Standing over a servo's motor, this compound gear links a 10-tooth pinion of module 0.35 below to a 32-tooth wheel of module 0.45 above, both at 25 degrees and both 9.6 mm away on the same side, with ratios of 4.5 and 3.2. All heights are in mm above the servo's bottom face: the lower pinion spans 24.4 to 27.2, between a wheel that ends at 24.4 and a gear that starts at 27.4, and the upper wheel spans 32.7 to 35.7 and is lowered in last. Its own axis is a fixed 1.46 pin rising from a 3.1 mm post that ends at 29.6, and round the post's foot stands a 7 mm hood up to 26.5; a boss above starts at 35.9. It turns at 675 rpm, carries 0.11 N m at stall, and is needed 200,000 times a year.

The hood stands where a normal gear would have its bore, so this gear is a bell. A 7.7 mm hollow clears the hood by 0.35 mm a side, and the gear rests on the post at 29.6. Above that, a 1.5 mm bore runs 6.1 mm along the pin and keeps the gear upright.

The wheel has 45 teeth and spans 24.9 to 26.9, 0.5 mm clear of its neighbours on both faces. The hub has 1.1 mm walls and blended corners.

The upper pinion has ten teeth. At stall they carry 0.11 / 0.0023 = 48 N over 3 mm of face, about 60 MPa. That is too much for acetal when warm, so the gear is moulded in PA6 with 30% glass. A neck slightly wider than the tooth tips backs the teeth from below, and their upper ends are chamfered for the wheel that slides in.

The model, in CadQuery:

```python
"""Second gear."""

from math import acos, cos, degrees, pi, radians, sin, tan
import cadquery as cq

DRAFT = 0.5
BLEND = 0.4
INSIDE_R = 0.3
FIT = 0.06  # how far the neck stands out past the tooth tips, a side
LEAD_IN, SMALL_LEAD_IN = 0.3, 0.2
STAGES = [(9, 51, 0.3, 20, 9, 0.45, (0, 0.05)),
          (10, 45, 0.35, 25, 9.6, 0.3, (0, 0.05)),
          (10, 32, 0.45, 25, 9.6, 0.4, (0.01, 0.04)),
          (10, 27, 0.6, 25, 11.25, 0.35, (0.03, 0.03))]
PINION_TOOTH, WHEEL_TOOTH = (0.9, 1.25), (1, 1.15)  # addendum and dedendum in modules: the pinions are topped for a broad tip
ROOT_ROUND = 0.25  # depth of the round root, in modules
TOOTH_LEAD_IN = 0.2
WHEEL_2_Z, PINION_2_Z = (24.9, 26.9), (32.2, 35.7)
PIN_HOLE = 1.5
SHORT_POST_TOP = 29.6
HUB_2_D, HUB_2_BORE, HUB_2_TOP, NECK_2_D = 9.9, 7.7, 30.7, 5.7
GATE_WELL_D = 2
GATE_2 = (5.5, 0.6)


def lean(height):
    """How far a drafted wall leans over that height."""
    return height * tan(radians(DRAFT))


def level(z):
    return cq.Workplane("XY", origin=(0, 0, z))


def circles(body, diameter, z):
    """The round edges of that diameter at that height."""
    return [e for e in body.edges("%CIRCLE").vals() if abs(2 * e.radius() - diameter) < 0.1 and abs(e.Center().z - z) < 0.01]


def polar(radius, angle):
    return radius * cos(radians(angle)), radius * sin(radians(angle))


def turned(*outline):
    """A solid of revolution about Z through (radius, height) points."""
    return cq.Workplane("XZ").polyline(outline).close().revolve(360, (0, 0, 0), (0, 1, 0))


def peg(diameter, root, tip, mouth=0.0):
    """A drafted round boss or core pin from its root to its tip; mouth flares the root, as the lead-in of a hole."""
    r, way = diameter / 2, 1 if tip > root else -1
    flare = [(r + mouth, root), (r, root + way * mouth)] if mouth else [(r, root)]
    return turned((0, root), *flare, (r - lean(abs(tip - root)), tip), (0, tip))


def socket(diameter, mouth, floor, lead_in=LEAD_IN):
    """A parallel seat with a lead-in at its mouth."""
    r, way = diameter / 2, 1 if floor > mouth else -1
    return turned((0, mouth), (r + lead_in, mouth), (r, mouth + way * lead_in), (r, floor), (0, floor))


def tooth_lead_in(stage, end, way):
    """What a chamfer takes off a pinion's teeth at their upper (1) or lower (-1) end, so that they slide into mesh."""
    tip = pinion_tip(stage)
    return turned((tip - TOOTH_LEAD_IN, end), (tip + TOOTH_LEAD_IN, end), (tip + TOOTH_LEAD_IN, end - 2 * way * TOOTH_LEAD_IN))


def inv(angle):
    return tan(angle) - angle


def pinion_tip(stage):
    teeth, _, module, _, _, shift, _ = STAGES[stage]
    return module * (teeth / 2 + shift + PINION_TOOTH[0])


def involute(plane, teeth, module, pressure_angle, shift, tooth, thinning, first):
    """A spur gear in plan, with a tooth at the angle first."""
    alpha = radians(pressure_angle)
    base, tip, root = module * teeth / 2 * cos(alpha), module * (teeth / 2 + shift + tooth[0]), module * (teeth / 2 + shift - tooth[1])

    def half_tooth(radius):
        return degrees((pi / 2 + 2 * shift * tan(alpha) - thinning / module) / teeth + inv(alpha) - inv(acos(min(base / radius, 1))))

    start = max(base, root + ROOT_ROUND * module)
    half = (start + tip) / 2
    foot, waist, crest = half_tooth(start), half_tooth(half), half_tooth(tip)
    pitch = 360 / teeth
    outline = plane.moveTo(*polar(start, first - foot))
    for middle in (first + k * pitch for k in range(teeth)):
        outline = (
            outline
            .threePointArc(polar(half, middle - waist), polar(tip, middle - crest))
            .threePointArc(polar(tip, middle), polar(tip, middle + crest))
            .threePointArc(polar(half, middle + waist), polar(start, middle + foot))
            .threePointArc(polar(root, middle + pitch / 2), polar(start, middle + pitch - foot))
        )
    return outline.close()


def pinion_teeth(plane, stage, facing):
    """The pinion of a stage, with a tooth facing its wheel."""
    teeth, _, module, angle, _, shift, (backlash, _) = STAGES[stage]
    return involute(plane, teeth, module, angle, shift, PINION_TOOTH, backlash, facing)


def wheel_teeth(plane, stage, facing):
    """The wheel of a stage, with a gap facing its pinion; its shift makes up the centre distance."""
    small, teeth, module, angle, centres, pinion_shift, (_, backlash) = STAGES[stage]
    alpha, mean_teeth = radians(angle), (small + teeth) / 2
    running = acos(module * mean_teeth * cos(alpha) / centres)
    shift = (inv(running) - inv(alpha)) * mean_teeth / tan(alpha) - pinion_shift
    return involute(plane, teeth, module, angle, shift, WHEEL_TOOTH, backlash, facing + 180 / teeth)


gear = wheel_teeth(level(WHEEL_2_Z[0]), 1, 0).extrude(WHEEL_2_Z[1] - WHEEL_2_Z[0])

# Hollow hub over the hood, and a neck that backs the pinion's teeth
gear = gear.union(peg(HUB_2_D, WHEEL_2_Z[1], HUB_2_TOP)).union(peg(NECK_2_D + 2 * FIT, HUB_2_TOP, PINION_2_Z[0]))
gear = gear.newObject(
    circles(gear, HUB_2_D, HUB_2_TOP) + circles(gear, HUB_2_D, WHEEL_2_Z[1]) + circles(gear, NECK_2_D + 2 * FIT, HUB_2_TOP)
).fillet(BLEND)

gear = gear.union(pinion_teeth(level(PINION_2_Z[0]), 2, 0).extrude(PINION_2_Z[1] - PINION_2_Z[0]))

result = (
    gear
    .cut(tooth_lead_in(2, PINION_2_Z[1], 1))
    .cut(peg(HUB_2_BORE, WHEEL_2_Z[0], SHORT_POST_TOP, LEAD_IN).faces(">Z").edges().fillet(INSIDE_R))
    .cut(socket(PIN_HOLE, SHORT_POST_TOP, PINION_2_Z[1], SMALL_LEAD_IN))
    .cut(peg(GATE_WELL_D, WHEEL_2_Z[0], WHEEL_2_Z[0] + GATE_2[1]).translate((GATE_2[0], 0, 0)))
)
```
